On the side of a robot's elbow casting an L-shaped opening gives access to a belt and cable plugs, and it needs a cover that a fitter can take off. With y to the rear and z up from a common datum, the opening's lower limb runs from y −48 to 90 and z −76 to −14, its upper limb from y −48 to 28 and up to z 84; M5 threads stand at (−55, −72), (97, −55), (37, 91) and (−55, 91). The flat face ends at y −66 and 110, its top edge lies between z 99 and 103, its lower edge rises from z −95 at y 0 to −63 at the rear, and a motor occupies all beyond y 50 above z 2. A 1 mm rubber gasket lies underneath against dust and spatter; 500 covers are needed a year.

The cover only has to press a soft gasket and turn away spatter, so it is 2 mm DC01 sheet, cut by laser, deburred and painted. A laser follows the L shape at no extra cost.

The outline keeps 13 mm or more of land round the opening, which gives the gasket a continuous band. The inner corner of the L stops at y 46 and z −1, clear of the motor, so the cover comes off without disturbing it. The lower edge slopes with the casting.

Eight 5.5 mm holes take M5 screws: four near the ends of the limbs, and four between them at (−55, 10), (25, −77), (90, −8) and (36, 2), the last at the inner corner of the L. With the end four alone, the longest side between screws would be 163 mm. That is too wide a span for thin sheet. Squeezing the 1 mm rubber by 0.2 takes about 0.8 MPa, or 10 N per mm of a 13 mm band; under that, half the upper limb, 54 mm wide, would bow by 2.4 mm between its screws, even if they held it level. The gasket would be loose midway and at the inner corner, and dust could get in. With all eight, neighbouring screws are 92 mm apart at most, where the same load bows the sheet by only 0.25, and the rubber follows it as the load eases. The casting has threads for the end four only, so its designer is asked for four more M5 threads at the places between, as deep as the others, and the gasket's designer for four more 5.5 mm holes there. Outer corners have a radius of 4.

CAD program (build123d, mm):

```python
"""Elbow plate, drawn flat: x is the brief's y, to the rear, and y is its z, up. The gasket's side is z = 0."""

import math
from typing import NamedTuple
from build123d import *

SHEET = 2
CLEAR = {3: 3.4, 4: 4.5, 5: 5.5, 6: 6.6, 8: 9, 10: 11, 12: 13.5, 14: 15.5, 16: 18}
ELBOW_PLATE = [(-58, -76, 4), (-2, -88, 4), (102, -60, 4), (102, -5, 4), (49, 3, -4), (42, 96, 4), (-58, 95, 4)]
ELBOW_SCREWS = [(-55, -72), (25, -77), (97, -55), (90, -8), (36, 2), (37, 91), (-55, 91), (-55, 10)]  # 92 apart at most, to keep the gasket squeezed


def arcs(corners, inset=0.0):
    """For each corner of an outline: where its arc starts, its middle, where it ends, its centre and its radius."""
    circles = [(complex(u, v), r - inset) for u, v, r in corners]
    outward = []
    for (a, ra), (b, rb) in zip(circles, circles[1:] + circles[:1]):
        lean = (ra - rb) / abs(b - a)
        outward.append((b - a) / abs(b - a) * complex(lean, -math.sqrt(1 - lean * lean)))
    found = []
    for (centre, r), before, after in zip(circles, outward[-1:] + outward[:-1], outward):
        turn = math.atan2((after / before).imag, (after / before).real)
        half = (turn % math.tau if r > 0 else -(-turn % math.tau)) / 2
        found.append((centre + r * before, centre + r * before * complex(math.cos(half), math.sin(half)), centre + r * after, centre, r))
    return found


def outline(corners, plane=Plane.XY, inset=0.0):
    """The face inside an outline, drawn in by inset."""
    path, edges = arcs(corners, inset), []
    spot = lambda p: plane.from_local_coords((p.real, p.imag))
    for (start, middle, end, _, r), following in zip(path, path[1:] + path[:1]):
        edges += [Edge.make_three_point_arc(spot(start), spot(middle), spot(end))] if r else []
        edges.append(Edge.make_line(spot(end), spot(following[0])))
    return Face(Wire(edges))


def machine(*features):
    for feature in features:
        add(feature.cutters(), mode=Mode.SUBTRACT)


class Plate(NamedTuple):
    """A flat piece on z = 0: holes are (x, y, d), slots (x, y, d, travel, angle)."""
    corners: list
    thickness: float
    holes: list = []
    slots: list = []
    cuts: list = []  # drilled, tapped or reamed afterwards
    windows: list = []


def for_screws(spots, size):
    return [(*spot, CLEAR[size]) for spot in spots]


ELBOW_COVER = Plate(ELBOW_PLATE, SHEET, for_screws(ELBOW_SCREWS, 5))
plate = ELBOW_COVER

with BuildPart() as piece:
    with BuildSketch():
        add(outline(plate.corners))
        for x, y, d in plate.holes:
            with Locations((x, y)):
                Circle(d / 2, mode=Mode.SUBTRACT)
        for x, y, d, travel, angle in plate.slots:
            with Locations((x, y)):
                SlotCenterToCenter(travel, d, rotation=angle, mode=Mode.SUBTRACT)
        for window in plate.windows:
            add(outline(window), mode=Mode.SUBTRACT)
    extrude(amount=plate.thickness)
    machine(*plate.cuts)

result = piece.part
```
